A compound gear takes the first reduction from a toy's small motor and passes it on. Positions are along its pin, from the toy's centre.

- Driver: nylon pinion, 9 teeth, module 0.4, 20 degrees, shift +0.35, from 5.8 to 7.7 mm, up to 15,000 rpm. Ratio 4, centres 9.0 mm.
- Driven: nylon wheel, 35 teeth, shift −0.35, from 7.7 to 9.5 mm. Ratio 3.5, centres 9.0 mm.
- It turns on a fixed 1.0 mm steel pin, between a 2.8 mm thrust boss at 5.7 and a flat lid at 10.0.
- Another wheel's rim comes within 2.2 mm of the pin's axis. Its back lies at 10.3 and can float to 10.1; teeth must never touch it.
- The case's floor around the thrust boss is at 5.3 mm.
- Worst torque on the output side: 6.5 mN m, as a shock.
- Greased for life; 200,000 a year.

Both mates are nylon, so this gear is acetal: the unlike pair wears less than nylon on nylon. It is moulded in one piece.

The ratios and centres give a wheel of 36 teeth with a shift of −0.35, and a pinion of 10 teeth with +0.35, which thickens its small roots. The wheel is 1.5 mm wide. The pinion meshes over 1.8 mm, where 6.5 mN m at a 2 mm radius is 3.3 N, or 3.3 / (1.8 × 0.4 × 0.3) = 15 MPa at the root.

The pinion's tips reach 2.5 mm from the axis, so they overlap the other wheel's rim. The teeth therefore end at 9.5 mm, and a plain nose, 2.8 mm across and 0.3 mm long, meets the lid first. With both gears floated toward each other, 0.4 mm remains.

The bore is 1.1 mm for a free fit on the pin. A ring sunk 0.5 mm into the wheel's back holds the gate stubs clear of the thrust boss and the case.

The model, in CadQuery:

```python
"""First gear. Its z runs along the pin from the wheel's back, which lies 5.8 mm from the toy's centre."""

import math
import cadquery as cq

MODULE, PRESSURE_ANGLE, SHIFT, ADDENDUM, DEDENDUM, BACKLASH = 0.4, 20, 0.35, 0.9, 1.25, 0.08
FIRST_TEETH = 36
PINION_TEETH = 10
FIRST_X = (5.8, 7.3, 9.5, 9.8)  # wheel, pinion, then a plain nose that bears on the lid and keeps the teeth off the other wheel's rim, at 10.3
GEAR_BORE = 1.1
WELL_R, WELL_DEPTH = (2.4, 5.2), 0.5  # the gates lie in a ring sunk into the back of each wheel, clear of its thrust face
END_PLAY = 0.1
THRUST_D = 2.8


def teeth(count, shift, addendum=ADDENDUM):
    """An involute gear outline, with a tooth on +x."""
    angle, pitch_r = math.radians(PRESSURE_ANGLE), MODULE * count / 2
    base, tip, root = pitch_r * math.cos(angle), pitch_r + MODULE * (addendum + shift), pitch_r - MODULE * (DEDENDUM - shift)
    thickness = MODULE * (math.pi / 2 + 2 * shift * math.tan(angle)) - BACKLASH / 2
    involute = lambda a: math.tan(a) - a
    half = lambda r: thickness / (2 * pitch_r) + involute(angle) - involute(math.acos(min(base / r, 1)))
    polar = lambda r, a: (r * math.cos(a), r * math.sin(a))
    start = max(base, root + 0.1)
    middle = (start + tip) / 2
    pitch = 2 * math.pi / count

    outline = cq.Workplane("XY").moveTo(*polar(root, -half(root)))
    for i in range(count):
        at = lambda r, side: polar(r, i * pitch + side * half(r))
        outline = (
            outline.lineTo(*at(start, -1))
            .threePointArc(at(middle, -1), at(tip, -1))
            .lineTo(*at(tip, 1))
            .threePointArc(at(middle, 1), at(start, 1))
            .lineTo(*at(root, 1))
            .threePointArc(polar(root, (i + 0.5) * pitch), polar(root, (i + 1) * pitch - half(root)))
        )
    return outline.close()


back, wheel, pinion, nose = FIRST_X

# The well for the gates, with walls at 60 degrees
slope = WELL_DEPTH / math.tan(math.radians(60))
well = (
    cq.Workplane("XZ")
    .polyline([(WELL_R[0], 0), (WELL_R[1], 0), (WELL_R[1] - slope, WELL_DEPTH), (WELL_R[0] + slope, WELL_DEPTH)])
    .close()
    .revolve(360, (0, 0, 0), (0, 1, 0))
)

# Toothed steps on one bore, which has a lead-in at its far end
result = (
    teeth(FIRST_TEETH, -SHIFT)
    .extrude(wheel - back)
    .union(teeth(PINION_TEETH, SHIFT).extrude(pinion - back))
    .union(cq.Workplane("XY").circle(THRUST_D / 2).extrude(nose - back))
    .cut(cq.Workplane("XY").circle(GEAR_BORE / 2).extrude(nose - back))
    .faces(">Z")
    .edges(cq.selectors.RadiusNthSelector(0))
    .chamfer(END_PLAY * 2)
    .cut(well)
)
```
